This coupling lets a gear motor turn a high-pressure valve back and forth through 60°, with 1.55 N m in use and 3 N m against the stops, yet must never pass the valve's 2,480 N spring force to the gearbox. Distances are from the motor's mounting face: its 8 mm shaft ends at 20 mm and has a flat, 3 mm from the axis, over the last 15; the valve's 9.96 mm shaft starts at 20.5 mm with two flats 6.9 mm apart, 6.5 mm long, and moves 1.5 mm away when the valve is opened; the valve's body begins at 29 mm. Around them is a 35 mm bore with a 6 mm key hole at 13 mm, and motor screw heads reach 8 mm out, 11.2 mm from the axis; make 400 a year.

Torque has to pass and thrust must not, so the coupling is fixed to the motor's shaft and the valve's shaft only slides in it. A slot across the front, 7 mm wide and 6.5 mm deep, takes the two flats with 0.1 mm to spare. The shaft stops 0.5 mm short of the slot's floor and of the motor's shaft, so nothing pushes on the gearbox. When the valve is opened, 4.5 of the 6 mm of engagement remain.

The 8 mm bore cuts away the middle of the slot's walls, and each flat bears on a strip 1.65 mm wide. At 3 N m that makes 3,000 / (2 x 2.8 x 1.65 x 6) = 54 MPa, which 303 stainless carries easily.

It is turned to 20 mm diameter and 18.5 mm length, reamed, then slotted. That diameter clears the screw heads by 1.2 mm and hides an M4 set screw, which presses on the motor's flat under the key hole.

The part in OpenSCAD (millimetres):

```openscad
// Coupling. z runs forward, away from the motor, and is 0 at the valve's seal face; the motor's mounting face is at z = -65.

$fn = 96;
eps = 0.01;

drive_slot = [7, 6.5];  // width and depth of the coupling's slot
coupling_z = [-57, -38.5];
coupling_screw_z = -52;
coupling_grub = [3, 0, coupling_screw_z];

// The thread of a set screw, outward from just inside its tip.
module tap_out(tip, d, length = 12) {
    translate(tip)
        rotate([0, 90, 0])
            translate([0, 0, -2])
                cylinder(d = d, h = length);
}

module tube(outside, inside, low, high) {
    translate([0, 0, low])
        difference() {
            cylinder(d = outside, h = high - low);
            translate([0, 0, -eps])
                cylinder(d = inside, h = high - low + 2 * eps);
        }
}

module coupling_blank() {
    tube(20, 8, coupling_z[0], coupling_z[1]);
}

module coupling() {
    difference() {
        coupling_blank();
        translate([-drive_slot[0] / 2, -11, coupling_z[1] - drive_slot[1]])
            cube([drive_slot[0], 22, drive_slot[1] + eps]);
        tap_out(coupling_grub, 4);
    }
}

coupling();
```
